We need 120 a year of the piece that holds a drone's landing leg on the side of its hull. The datum is the centre of the hull's flat, upright side, with heights measured from there. M3 screws enter the hull 20.5 mm to the front and rear, at heights +8 and −10. The lower two run into rods that cross the hull to the other leg. A battery overhangs from height 16 upward. The leg leans outward 25° going down, and its axis crosses datum height 14.3 mm out. It ends in a metal socket, 27 mm outside, of which 28 mm is to be held, starting at a point 27.8 mm out and 29 mm down. A 3 mm pin crosses the socket front to rear, 23 mm up from there. A landing pushes up with 95 N at the skid, 136 mm out. It works outdoors in spray.

A slanted socket on an upright flange would take several milling set-ups, so it is printed in PA12 as one piece.

The landing makes 95 N × 136 mm = 13 N m, which presses the flange's top edge on the hull and pulls its foot away. The flange is 28 mm high, so the lower screws work 24 mm below that edge and share about 540 N. They pull on the rods, and the upper pair mainly locates the bracket.

A solid web 32.6 mm wide joins the 5 mm flange to a 33 mm barrel round the socket. The barrel's bore is 27.3 mm, which leaves 0.15 mm a side for adhesive and a wall of 2.85 mm. A 3.1 mm cross hole lets the pin through. Everything is cut off at height 15.5, half a millimetre under the battery.

CAD program (CadQuery, mm):

```python
"""Leg bracket. The origin lies 57 inside the hull's side, at the datum's height; x points outward, y to the rear and z up."""

from math import cos, radians, sin, tan
import cadquery as cq

ARM_Z = 272                                   # the datum's height over the floor
HULL_HALF = 57
DECK_Z = 16
M3_CLEAR = 3.4
GLUE = 0.15
SKID_X = 193
SKID_Z = 11
LEG_LEAN = 25
LEG_SOCKET_D, LEG_SOCKET_TOP, LEG_PIN_S, BRACKET_S, BRACKET_D = 27, 284, 279, 256, 33
BRACKET = (25, 14, 5)
BRACKET_SCREW = (20.5, 8)
LEG_TIE_Z = -10
SIDES = (1, -1)


def both(*points):
    """The points and their mirror images in x."""
    return [(s * p[0], *p[1:]) for p in points for s in SIDES]


# the left leg's axis, running up from the skid, is this plane's y
LEG = cq.Plane(
    origin=(SKID_X, 0, SKID_Z - ARM_Z),
    xDir=(cos(radians(LEG_LEAN)), 0, sin(radians(LEG_LEAN))),
    normal=(0, -1, 0),
)


def axis_x(z):
    return SKID_X - (z + ARM_Z - SKID_Z) * tan(radians(LEG_LEAN))


def make_leg_bracket():
    socket = (
        cq.Workplane(LEG)
        .polyline([
            (0, BRACKET_S),
            (BRACKET_D / 2, BRACKET_S),
            (BRACKET_D / 2, LEG_SOCKET_TOP),
            ((BRACKET_D - 9) / 2, LEG_SOCKET_TOP + 20),
            (0, LEG_SOCKET_TOP + 20),
        ])
        .close()
        .revolve(360, (0, 0, 0), (0, 1, 0))
    )
    web = (
        cq.Workplane("XZ")
        .polyline([
            (HULL_HALF, -BRACKET[1]),
            *((axis_x(z), z) for z in (-BRACKET[1], BRACKET[1])),
            (HULL_HALF, BRACKET[1]),
        ])
        .close()
        .extrude(BRACKET_D / 2 - 0.2, both=True)
    )
    hull = cq.Workplane("XY").box(HULL_HALF, 60, 120, centered=(False, True, True))
    deck = (
        cq.Workplane("XY", origin=(0, 0, DECK_Z - 0.5))
        .box(100, 60, 60 - (DECK_Z - 0.5), centered=(False, True, False))
    )
    plate = (
        cq.Workplane("YZ", origin=(HULL_HALF, 0, 0))
        .rect(2 * BRACKET[0], 2 * BRACKET[1])
        .extrude(BRACKET[2])
        .edges("|X")
        .fillet(4)
    )
    bore = (
        cq.Workplane(LEG)
        .moveTo(0, BRACKET_S)
        .rect(LEG_SOCKET_D / 2 + GLUE, LEG_SOCKET_TOP - BRACKET_S, centered=False)
        .revolve(360, (0, 0, 0), (0, 1, 0))
    )
    pin = cq.Workplane(LEG).moveTo(0, LEG_PIN_S).circle(3.1 / 2).extrude(20, both=True)
    screws = (
        cq.Workplane("YZ", origin=(HULL_HALF, 0, 0))
        .pushPoints(both(BRACKET_SCREW, (BRACKET_SCREW[0], LEG_TIE_Z)))
        .circle(M3_CLEAR / 2)
        .extrude(BRACKET[2])
    )
    return (
        socket.union(web)
        .cut(hull)
        .cut(deck)
        .union(plate)
        .cut(bore)
        .cut(pin)
        .cut(screws)
    )


result = make_leg_bracket()
```
